- Carries a driven wheel's axle on a cleaning robot's frame and joins the reducer to it.
- Distances run outward along the axle from the robot's middle, in mm.
- Frame rail: 178 to 184, with a 50.3 wide slot, open downward, round the axle. Clearance holes for M6 on a 72 circle at 0, 60, 120 and 180°, all at or above axle height.
- Reducer: 84 diameter, face at 132, with a spigot 46.9 × 4; four M5 screws on a 72 circle at 45, 135, 225 and 315° come through it.
- Axle: 20 diameter in two 6204 bearings (20 × 47 × 14) at 136 and 160, then 28 diameter under a 28 × 40 × 7 shaft seal. The wheel hub starts at 198.
- Wheel load: 907 N upward at 220.
- Dirty water on the wheel side.
- 3,000 a year.

All its working faces are round and share one axis, so it is turned. 6061-T6 machines cleanly and is light.

The body matches the reducer at 84 mm and bears on the rail at 178. A 50 mm pilot passes through the rail's slot and ends at 190, clear of the wheel hub. One straight bore with a K7 fit seats both bearings, against a shoulder at 174; the reducer's spigot enters the same bore and centres there. The seal has its own 40 mm seat at the wet end.

The wheel pushes up outside the rail, so the housing's top pulls away from it. That is where the M6 screws are. The moment is 907 × 42 = 38 N·m. Even if it tilted about the two screws at axle height, the upper two would take 38/0.031/2 = 610 N each. Their threads are 13 mm deep in the aluminium.

CAD program (OpenSCAD, mm):

```openscad
// Bearing housing.

$fn = 192;
eps = 0.01;

RAIL_X = 178;
HOUSING_D = 84;
PILOT_D = 50;
DRIVE_PCD = 72;
RAIL_ANGLES = [0, 60, 120, 180];
TIE_ANGLES = [45, 135, 225, 315];
HOUSING_FROM = 132;
PILOT_TO = 190;
BEARING_SEAT = 174;
SEAL_AT = 183;

// K7 seats for two 6204 bearings and a 28 x 40 x 7 seal
HOUSING_PROFILE = [
    [24, HOUSING_FROM],
    [HOUSING_D / 2 - 0.5, HOUSING_FROM],
    [HOUSING_D / 2, HOUSING_FROM + 0.5],
    [HOUSING_D / 2, RAIL_X],
    [PILOT_D / 2, RAIL_X],
    [PILOT_D / 2, PILOT_TO - 1],
    [PILOT_D / 2 - 1, PILOT_TO],
    [20.5, PILOT_TO],
    [20, PILOT_TO - 0.5],
    [20, SEAL_AT],
    [18.5, SEAL_AT],
    [18.5, BEARING_SEAT],
    [23.494, BEARING_SEAT],
    [23.494, HOUSING_FROM + 0.5]
];

// angles, z, way, d, depth
HOUSING_THREADS = [
    [RAIL_ANGLES, RAIL_X, -1, 6, 13],
    [TIE_ANGLES, HOUSING_FROM, 1, 5, 12]
];

CORE_D = [[3, 2.5], [4, 3.3], [5, 4.2], [6, 5], [8, 6.8]];

// A round piece about z from its half section [r, z].
module turned(profile) {
    rotate_extrude() polygon(profile);
}

// Tapped hole from z = 0 upward: the thread, then the drill's run-out and point.
module blind(d, depth) {
    core = lookup(d, CORE_D) / 2;
    turned([
        [0, -eps],
        [d / 2, -eps],
        [d / 2, depth],
        [core, depth],
        [core, depth + d / 2],
        [0, depth + d / 2 + 0.6 * core]
    ]);
}

module housing() {
    difference() {
        turned(HOUSING_PROFILE);
        for (t = HOUSING_THREADS, a = t[0])
            rotate([0, 0, a])
                translate([DRIVE_PCD / 2, 0, t[1]])
                    rotate([t[2] < 0 ? 180 : 0, 0, 0])
                        blind(t[3], t[4]);
    }
}

housing();
```
